A rail spans the deck behind the engine cover and carries two dummy aerials. In a roll-over it can take 22 N downward at its middle. We need 50,000 a year.

Measure from the deck's top on the centre plane, on the line of two slots that receive the rail.
- Slots: at x ±44.3, 2.5 mm long across the vehicle, 2.1 wide, through a 1.6 mm wall. Their distance may vary by 0.35 either way against the rail.
- Grille ahead: a slat 66.6 mm long at height 12. Its face is 1.7 ahead, and upright bars at x ±9 and ±33 reach to 1.6 ahead.
- Aerials: coils of 2.9 mm inner diameter, standing at x ±37.3, height 16.5.
- Room at the deck: from x 41 out to lid hinges at x 46.1. The cover's flared side begins 8 ahead.

A free rail this thin would fail. Even with built-in ends, 22 N on a 77.6 mm span gives 213 N mm, or 124 MPa in a 2.6 mm bar. So I let the grille carry it. A web 66 mm long and 1.2 mm high reaches 1.6 mm forward from the bar's middle, rests on the upright bars and is cemented along the slat.

I choose PC for its toughness and mould the rail flat, parted through the middle of the bar.

Under each foot a 2 mm peg drops into its slot with 0.25 mm of play to either side. The two together take up 0.5 mm, more than the 0.35 expected. Fore and aft the play is only 0.1 mm, which keeps the web against the grille.

The feet reach 1.6 mm outboard of the pegs, so they hide the slots yet clear the hinges. Pegs of 2.8 mm hold the aerials' coils.

The model, in CadQuery:

```python
"""Roll rail. Drawn flat, as it is moulded: y is the height over the deck, z points to the rear."""

import math
import cadquery as cq

WALL = 1.6
DRAFT = 1.0
FINE = 0.6  # draft on the web and the feet
DECK = 65
RAIL_X, RAIL_Y, RAIL_Z, RAIL_D = 44.3, -80, 77, 2.6
RAIL_PEG = 2
AERIAL_X, AERIAL_Z = 37.3, 81.5
AERIAL = dict(wire=0.5, radius=1.7)
COVER_REAR = -76.8
GRILLE_FACE = 1.8
CEMENT = 0.1


def tan(angle):
    return math.tan(math.radians(angle))


high, foot = RAIL_Z - DECK, RAIL_X

path = cq.Wire.makePolygon(
    [
        cq.Vector(-foot, 0.8, 0),
        cq.Vector(-foot, 4, 0),
        cq.Vector(-AERIAL_X - 1.5, high, 0),
        cq.Vector(AERIAL_X + 1.5, high, 0),
        cq.Vector(foot, 4, 0),
        cq.Vector(foot, 0.8, 0),
    ]
).fillet(3)
rail = cq.Workplane("XZ", origin=(-foot, 0.8, 0)).circle(RAIL_D / 2).sweep(path)

# cemented along a slat of the grille
web = (
    cq.Workplane("XY", origin=(0, high, 0))
    .rect(66, 1.2)
    .extrude(RAIL_Y + GRILLE_FACE - COVER_REAR - high * tan(DRAFT), taper=FINE)
)

oval = (
    cq.Workplane("XZ", origin=(0, -1, 0))
    .polyline([(foot - 3, 1.5), (foot + 1.8, 1.5), (foot + 1.7, -7.8), (foot - 3, -7.8)])
    .close()
    .extrude(-3)
)
oval = oval.edges("|Y").edges(">X").fillet(1.4)
oval = oval.edges("|Y").edges("<Z").edges(">X").fillet(3)

# the foot
sole = cq.Sketch().rect(3.8, 1.5).vertices().fillet(0.4)
sole_plane = cq.Workplane("XY", origin=(foot - 0.3, 0.75, 0))
front = sole_plane.placeSketch(sole).extrude(-7.7, taper=FINE)
rear = sole_plane.placeSketch(sole).extrude(1.4, taper=FINE)

peg = cq.Workplane("XZ", origin=(foot, 0.5, 0)).circle(RAIL_PEG / 2).extrude(WALL + 1.5)

aerial_top = AERIAL_Z - DECK
aerial_r = AERIAL["radius"] - (AERIAL["wire"] + CEMENT) / 2
aerial_post = (
    cq.Workplane("XY", origin=(AERIAL_X, 0, 0))
    .polyline(
        [
            (0, high),
            (2 - 2 * tan(24), high),
            (2, high + 2),
            (2, aerial_top),
            (aerial_r, aerial_top),
            (aerial_r, aerial_top + 3),
            (0, aerial_top + 3),
        ]
    )
    .close()
    .revolve(360, (0, 0, 0), (0, 1, 0))
)

side = front.intersect(oval).union(rear.intersect(oval)).union(peg)

result = (
    rail.union(web)
    .union(side)
    .union(side.mirror("YZ"))
    .union(aerial_post)
    .union(aerial_post.mirror("YZ"))
)
```
